- Number needed: 600 a year, two per mower.
- Props the outer end of a shelf that carries a 45 kg electrics box. Three props share the load; allow 400 N on this one, jolts included.
- Datum: axis of the cross beam below. X back, Z up.
- The beam is a 50 mm square tube with 5 mm corner radii, so its top is at Z 25 and is flat from X -20 to X 20. The shelf's underside is at Z 123.
- The shelf's front edge is bent down at X -25, and the inside of that bend ends at X -19.
- A reducer 120 mm in diameter passes behind, across the machine, axis at X 121, Z 55.
- Exposed to spray and cut grass.

The load comes down behind the beam, but the reducer fills the space there. The prop therefore stands on the beam and leans back over it.

I make it a flat 4.76 mm mild steel plate, laser-cut and welded along both edges. It is 98 mm high, 41 mm long at the foot and 82 mm long under the shelf. The last 5 mm of the foot stand over the beam's rounded corner, so I count on 36 mm. The sloping rear edge passes the reducer with 14 mm to spare, and the tip keeps 10 mm of depth for its weld. The front edge starts at X -16, clear of the shelf's bend, so the plate sits flat against the sheet.

With all 400 N at the tip, 64 mm behind the middle of those 36 mm, the foot bends with 400 x 64 / 1,028 = 25 MPa. Welding and handling decide the thickness more than strength does.

CAD program (CadQuery, mm):

```python
"""Shelf gusset, drawn flat about its middle plane: the program's Y is the brief's Z."""

import cadquery as cq

GA11 = 3.04
PL5 = 4.76
TUBE = 50
BEAM_Z = 157
SHELF_Z = 283

top = SHELF_Z - GA11 - BEAM_Z

result = (
    cq.Workplane("XY")
    .polyline([(-16, TUBE / 2), (TUBE / 2, TUBE / 2), (66, top - 10), (66, top), (-16, top)])
    .close()
    .extrude(PL5 / 2, both=True)
)
```
